The cap joins a tube bender's press screw to two cheeks that hold the pressed roller's bearings. Heights count from the roller's axis, distances from the screw's axis.

- Side plates stand 82 mm apart; the cap slides between them.
- Cheeks: 67.6 mm wide along the tube, inner faces at 32.3 mm, 8.4 mm thick, tops at 34 mm; joined to the cap for good.
- Roller: 40 mm diameter.
- A thrust bearing's seat washer, 42 mm outside and 30 mm bore, rests at 33 mm. It must float at least 0.5 mm all round and stay in grease.
- A 15 mm stem hangs through the cap. A 20 mm washer on it, top at 30 mm, lifts the carrier, with a little play. A thin M10 nut holds the washer, and is tightened from below with a 16 mm socket.
- Load: 26 kN down through the seat, half to each cheek.
- 300 a year.

The load enters in the middle and leaves at both ends, so the cap is an inverted channel with a thick centre. It is milled from an S355 block, 81.4 x 80 x 40 mm, which leaves 0.3 mm to each side plate.

The top is 6 mm thick over the cheeks, and 6 mm legs run down beside them for welding. Bending is greatest in the middle, since each half of the seat presses about 25 mm from its cheek's middle: 13 kN x 25 mm = 325 N m, or about 80 MPa in the section that the well and holes leave.

The pad is 18 mm thick and clears the roller by 2 mm. A well, 44 mm across and 7 mm deep, holds the seat and its grease with 1 mm of float. The 24 mm counterbore below gives the lifting washer a 2.5 mm floor and 0.5 mm of play. It lies inside the seat's 30 mm bore, so the seat stands on 11 mm of steel.

The cutter's 7 mm corners in the cheek pockets end at 31 mm, short of the cheeks.

The part in CadQuery (millimetres):

```python
"""Carrier cap, drawn upside down: z = 0 is its top face, 40 mm above the roller's axis, and z points down. x runs from side plate to side plate."""

import cadquery as cq

GAP = 82
CHANNEL, LEG, WALL = 80, 40, 6  # width, height and wall of the cap's channel
SIDE_PLAY = 0.3
CAP_L = GAP - 2 * SIDE_PLAY
PAD_L, PAD_T, PAD_R, PAD_BORE = 48, 18, 7, 24  # between the cheeks the cap is left thick, and counterbored for a socket
WELL_D, WELL_T, WELL_FLOOR = 44, 7, 2.5  # a well in the cap holds the thrust bearing and its grease, and lets its seat float
FOOT_HOLE = 16.5
UP = (True, True, False)

well = cq.Workplane("XY").circle(WELL_D / 2).extrude(WELL_T)
channel = cq.Workplane("XY", origin=(0, 0, PAD_T)).box(CAP_L, CHANNEL - 2 * WALL, LEG, centered=UP)

# a pocket for each cheek
pockets = (
    cq.Workplane("XY", origin=(0, 0, WALL))
    .rarray(CAP_L, 1, 2, 1)
    .rect(CAP_L - PAD_L, CHANNEL - 2 * WALL)
    .extrude(PAD_T)
    .edges("|Z")
    .fillet(PAD_R)
)

cap = (
    cq.Workplane("XY")
    .box(CAP_L, CHANNEL, LEG, centered=UP)
    .cut(well)
    .cut(channel)
    .copyWorkplane(cq.Workplane("XY", origin=(0, 0, PAD_T)))
    .pushPoints([(0, 0)])
    .cboreHole(FOOT_HOLE, PAD_BORE, PAD_T - WELL_T - WELL_FLOOR)
    .cut(pockets)
)

result = cap
```
